Please design the ring in which the vanes of a hydraulic rotation motor run. It has to yield 630 N m at 200 bar with 80 % efficiency, and stand 250 bar.

Measure from the motor's axis and the cover's face. The head's face lies 52 above it. Cover and head hold the ring in recesses of 132 diameter, 3 and 16 deep. Inside turns a rotor of 101 with eight equally spaced vanes, whose tips can travel between radii 51 and 58. The head feeds oil through four kidneys, 6 wide, one in every quadrant. Their round ends are centred at 26° and 64° off the x axis, on radii of 55 and 51.

Ten M8 tie screws pass on a 136 circle, the first at 0°. O-rings in the faces of cover and head lie between diameters 119.3 and 124.7. Two 4 mm dowels stand 6 out of the head on a 113 circle, at 90° and 270°.

Torque fixes the cam. Radii of 51 and 58 over 52 of height give 2π × (5.8² − 5.1²) × 5.2 = 249 cm³ a turn, which is 630 N m at 200 bar and 80 %. The four ramps lie under the kidneys. That leaves dwells of 52°, of which at least 45.2° stay clear of the kidneys' round ends. The vanes' pitch is 45°, so a vane always seals on each.

The outside is 131.94, a close fit in both recesses, which keep the ring round under pressure. The tie screws would cut into it, so ten notches of 11 let them by. They reach in to radius 63.5, which leaves 1.1 of land outside the O-ring and 5.5 of wall at the wide dwell. Even with 250 bar all round, that wall sees 25 × 58 / 5.5 = 264 MPa.

The dowel holes lie at the narrow dwells, where the wall is thickest. Vanes rub here, so it is 16MnCr5: turned, milled, case-hardened, then ground on cam, faces and outside.

CAD program (CadQuery, mm):

```python
"""Stator ring."""

from math import acos, cos, degrees, radians, sin
import cadquery as cq


def polar(r, angle, about=(0, 0)):
    return about[0] + r * cos(radians(angle)), about[1] + r * sin(radians(angle))


def pattern(pcd, count, start=0):
    return [polar(pcd / 2, start + 360 * k / count) for k in range(count)]


LEAD_IN = 0.5  # the chamfers on this ring's outer edges
RING_H = 52
REGISTER_D = 132
TIES = 10
RING_D, RING_NOTCH_D, RING_NOTCH_PCD = REGISTER_D - 0.06, 11, 138
CAM_MINOR, CAM_MAJOR, CAM_BLEND, CAM_DWELL = 51, 58, 25, 52  # a dwell is longer than the vanes' pitch, so a vane always seals on each
RING_DOWEL_PCD = 113
RING_DOWEL_DEPTH = 6
RING_DOWEL_HOLE = 4.2

RING_DOWELS = pattern(RING_DOWEL_PCD, 2, 90)
CAM_BLENDS = [polar(CAM_MAJOR - CAM_BLEND, half + side * CAM_DWELL / 2) for half in (0, 180) for side in (-1, 1)]


def cam_bore():
    """Two wide and two narrow dwells, with four straight ramps between them."""
    dwell = CAM_DWELL / 2
    ramp = dwell + degrees(acos((CAM_MINOR - CAM_BLEND) / (CAM_MAJOR - CAM_BLEND)))  # direction square to a ramp
    middle = (dwell + ramp) / 2
    bore = cq.Workplane("XY").moveTo(*polar(CAM_MAJOR, -dwell))
    for half, leave, arrive in ((0, CAM_BLENDS[1], CAM_BLENDS[2]), (180, CAM_BLENDS[3], CAM_BLENDS[0])):
        bore = (
            bore.threePointArc(polar(CAM_MAJOR, half), polar(CAM_MAJOR, half + dwell))
            .threePointArc(polar(CAM_BLEND, half + middle, leave), polar(CAM_BLEND, half + ramp, leave))
            .lineTo(*polar(CAM_MINOR, half + ramp))
            .threePointArc(polar(CAM_MINOR, half + 90), polar(CAM_MINOR, half + 180 - ramp))
            .lineTo(*polar(CAM_BLEND, half + 180 - ramp, arrive))
            .threePointArc(polar(CAM_BLEND, half + 180 - middle, arrive), polar(CAM_MAJOR, half + 180 - dwell))
        )
    return bore.close()


notches = (
    cq.Workplane("XY")
    .pushPoints(pattern(RING_NOTCH_PCD, TIES))
    .circle(RING_NOTCH_D / 2)
    .extrude(RING_H)
)
dowel_holes = (
    cq.Workplane("XY", origin=(0, 0, RING_H))
    .pushPoints(RING_DOWELS)
    .circle(RING_DOWEL_HOLE / 2)
    .extrude(-(RING_DOWEL_DEPTH + 1))
)

result = (
    cq.Workplane("XY")
    .circle(RING_D / 2)
    .extrude(RING_H)
    .edges("%CIRCLE")
    .chamfer(LEAD_IN)
    .cut(cam_bore().extrude(RING_H))
    .cut(notches)
    .cut(dowel_holes)
)
```
